Design the middle of the outer shell of a slim powered backpack, the panel that people see first. Heights are from the pack's bottom edge, depths from its lining. What it covers stands up to 48 mm deep in the middle, and needs some air above it. Side panels lie over its edges along a line from x = ±89 mm at y = 95, by a corner at ±90 and y = 122 that is rounded to a 130 mm radius, to ±48 at y = 239; there the surface is 26 mm deep at the bottom and 51 mm at the top. Below, a band covers everything outside a circle of 100 mm radius about y = 139. Above, a yoke covers it from y = 226 mm in the middle and y = 230 mm at x = ±52. It carries no load but knocks and handling, indoors. The run is 20 a year.

The panel curves only across the pack. All its fold lines run parallel, up and down, so a flat piece of film-coated cloth takes the shape without darts. It is laser-cut, then shaped over a form for sewing.

In the middle the cloth stands 57 mm deep, 9 mm clear of what lies under it. From there it falls away over a 180 mm radius, then turns down the flanks over 41 mm to meet the side panels.

The rest is seam allowance. At the top corners the cloth runs about 8 mm under the side panels, narrowing to about 6 mm halfway down. Lower down, the flank is so steep that about 3 mm more width in front view gives 7 to 9 mm of cloth. The top ends at y = 238 mm, 8 to 12 mm under the yoke. The bottom follows an ellipse that reaches 6 mm under the band at its middle. The cloth is 1 mm thick.

CAD program (build123d, mm):

```python
"""Glossy panel."""

import math
from build123d import *

CLOTH = 1
LAP = 8
CROWN = 57  # depth of the pack
BODY_SECTION = [(35, CROWN, 180), (90, 37, 41), (95.5, -3, 0)]  # x, z and radius of each bend
GLOSS_CENTRE = 139
GLOSS_TOP = 238
GLOSS_LAP = (101, 106)  # the ellipse on which the glossy panel ends under the band
SIDE_SEAM = [(89, 95), (90, 122, 130), (48, 239)]


def both(half):
    """A symmetric outline from its right half."""
    return [*half, *[(-p[0], *p[1:]) for p in reversed(half)]]


def outline(points):
    """A polygon; a third number rounds that corner."""
    with BuildSketch(mode=Mode.PRIVATE) as shape:
        Polygon(*[p[:2] for p in points], align=None)
        for x, y, *radius in points:
            if radius and radius[0]:
                fillet(shape.vertices().sort_by_distance((x, y, 0))[0], radius[0])
    return shape.sketch


def prism(points, low=0, high=100):
    with BuildPart(mode=Mode.PRIVATE) as cutter:
        with BuildSketch(Plane.XY.offset(low)):
            add(outline(points))
        extrude(amount=high - low, dir=(0, 0, 1))
    return cutter.part


def rolled(ribs, lift=0):
    """A surface that unrolls flat, through fold lines (point, point, radius), moved out by lift.
    Two lines that follow each other lie in one plane; a radius of None is the largest that fits."""
    lines = [(Vector(a), Vector(b)) for a, b, _ in ribs]
    normals = [(c + d - a - b).cross(b - a).normalized() for (a, b), (c, d) in zip(lines, lines[1:])]
    start, faces = [p + normals[0] * lift for p in lines[0]], []
    for k, (a, b) in enumerate(lines[1:], 1):
        before, after, along = normals[k - 1], normals[min(k, len(normals) - 1)], (b - a).normalized()
        slope, radius = math.tan(math.radians(before.get_angle(after)) / 2), ribs[k][2]
        if radius is None:
            radius = int(0.42 * min((p - a).cross(along).length for p in lines[k - 1] + lines[k + 1]) / slope)
        into, out = along.cross(before), along.cross(after)
        p, q = a - into * radius * slope, a + out * radius * slope
        faces.append(Face(Wire.make_polygon([start[0], p + before * lift, p + before * lift + b - a, start[1]])))
        if radius:
            arc = Edge.make_tangent_arc(p + before * lift, into, q + after * lift)
            faces.append(Face.extrude(arc, b - a))
        start = [q + after * lift, q + after * lift + b - a]
    surface = Shell(faces) if len(faces) > 1 else Shell(faces[0])
    return surface, normals


def cloth(ribs, thick=CLOTH, lift=0, inside=None, holes=()):
    """A flat-cut piece as it is folded: the surface through ribs, trimmed by a solid and thickened outward."""
    surface, normals = rolled(ribs, lift)
    faces = [face for whole in surface.faces() for face in ((whole & inside or Shell()) if inside else whole).faces()]
    surface = Shell(faces) if len(faces) > 1 else Shell(faces[0])
    flat = surface.faces().filter_by(GeomType.PLANE).sort_by(SortBy.AREA)[-1]
    wanted = rolled(ribs, lift + thick / 10)[0]
    outward = wanted.distance_to(flat.center() + flat.normal_at() * thick / 10) < thick / 20
    with BuildPart() as piece:
        add(Solid.thicken(surface, thick if outward else -thick))
        for place, d in holes:
            with Locations(place):
                Cylinder(d / 2, 4 * thick, mode=Mode.SUBTRACT)
    return piece.part


def across(section, low, high, plane=Plane.XY):
    """Parallel fold lines along the plane's y, through a section of (x, z, radius)."""
    return [(plane.from_local_coords((x, low, z)), plane.from_local_coords((x, high, z)), r) for x, z, r in section]


def arch(half):
    return [*[(-x, z, r) for x, z, r in reversed(half)], *half]


BODY = across(arch(BODY_SECTION), 20, 340)

lapped = [(x + (LAP if y > 150 else 2.5), min(y, GLOSS_TOP), *r) for x, y, *r in SIDE_SEAM]  # on the steep flank 2.5 across is a full lap of cloth
with BuildPart(mode=Mode.PRIVATE) as lower:
    with BuildSketch():
        with Locations((0, GLOSS_CENTRE)):
            Ellipse(*GLOSS_LAP)
            Rectangle(200, 120, align=(Align.CENTER, Align.MIN))
    extrude(amount=100)

result = cloth(BODY, inside=prism(both([(lapped[0][0], 20), *lapped[1:]])) & lower.part)
```
